Users change the xenon lamp through an opening in the case's upper right edge. Design what closes it, 600 a year.

Datum: the case's outer top right edge, at the middle of the opening; x inward, y to the rear, z down, in mm. The case is 1.2 mm painted steel. The opening reaches x = 126.5, z = 99.5 and y = ±78.

- M4 threads lie behind the side at y = -44.5 and 45.5, z = 90, on seats 1.2 below the outer face.
- A flange under the top's far edge, from x = 119 inward, supports it at z = 1.2.
- A switch plunger at x = 90, y = -69 stands 0.8 above the case's top when free. It must be held down about 2 mm, against 1 N, or the lamp won't light.
- Warm air, 25 m3/h, arrives through a foam duct, 117 x 50 inside, centred on y = 7.5, z = 52.

It should lie flush, be earthed and have no sharp edges.

The opening wraps over an edge, so the hatch is an angle with one bend. I make it of 1.2 mm DC01 steel, as thick as the case. Resting on the seats at 1.2 mm, it then lies flush and holds the plunger 2 mm down.

It measures 126 mm over the top, 99 mm down the side and 155 mm along, which leaves an even 0.5 mm gap. Only the side has screws. The top's far edge lies 7 mm over the flange, which carries it when somebody leans on it.

The air leaves by twelve slots of 55 x 4 mm, 2,600 mm2 in all, within the duct's opening. That gives 2.7 m/s, and a finger can't enter.

The screw holes are 5.5 mm, so the gap can be evened out before tightening. Serrated washers under the heads cut through the coating and earth the hatch. It is small enough to tumble, which takes the edge off every cut before powder coating.

CAD program (CadQuery, mm):

```python
"""Hatch, drawn in its place in the case: x to the right, y to the rear, z up from the table.

The brief's datum lies at (305, -125.5, 275); its x and z run the other way.
"""

import cadquery as cq

HALF_W = 305
TOP = 275
THIN = 1.2
HATCH_X, HATCH_FRONT, HATCH_REAR = 179, -203, -48
HATCH_LOW = 176  # the hatch runs down the right side
HOUSE_Y = (-182, -54)  # the air duct is centred midway between these
SIDE_SCREWS = [(y, z) for z in (HATCH_LOW + 9, 100) for y in (-170, -80)]
EXHAUST = (sum(HOUSE_Y) / 2, 223)
EXHAUST_SLOTS = ((60, 8), (2, 6), (55, 4))

pitch, count, size = EXHAUST_SLOTS

# Folded sheet: the inner bend radius equals the thickness
hatch = (
    cq.Workplane("XZ", origin=(0, HATCH_REAR, 0))
    .moveTo(HALF_W, HATCH_LOW)
    .vLineTo(TOP - 2 * THIN)
    .tangentArcPoint((-2 * THIN, 2 * THIN))
    .hLineTo(HATCH_X)
    .vLineTo(TOP - THIN)
    .hLineTo(HALF_W - 2 * THIN)
    .tangentArcPoint((THIN, -THIN))
    .vLineTo(HATCH_LOW)
    .close()
    .extrude(HATCH_REAR - HATCH_FRONT)
)

# Screw holes and exhaust slots in the right side
result = (
    hatch.copyWorkplane(cq.Workplane("YZ", origin=(HALF_W, 0, 0)))
    .pushPoints(SIDE_SCREWS[:2])
    .hole(5.5, THIN)
    .center(*EXHAUST)
    .rarray(*pitch, *count)
    .slot2D(*size)
    .cutBlind(-THIN)
)
```
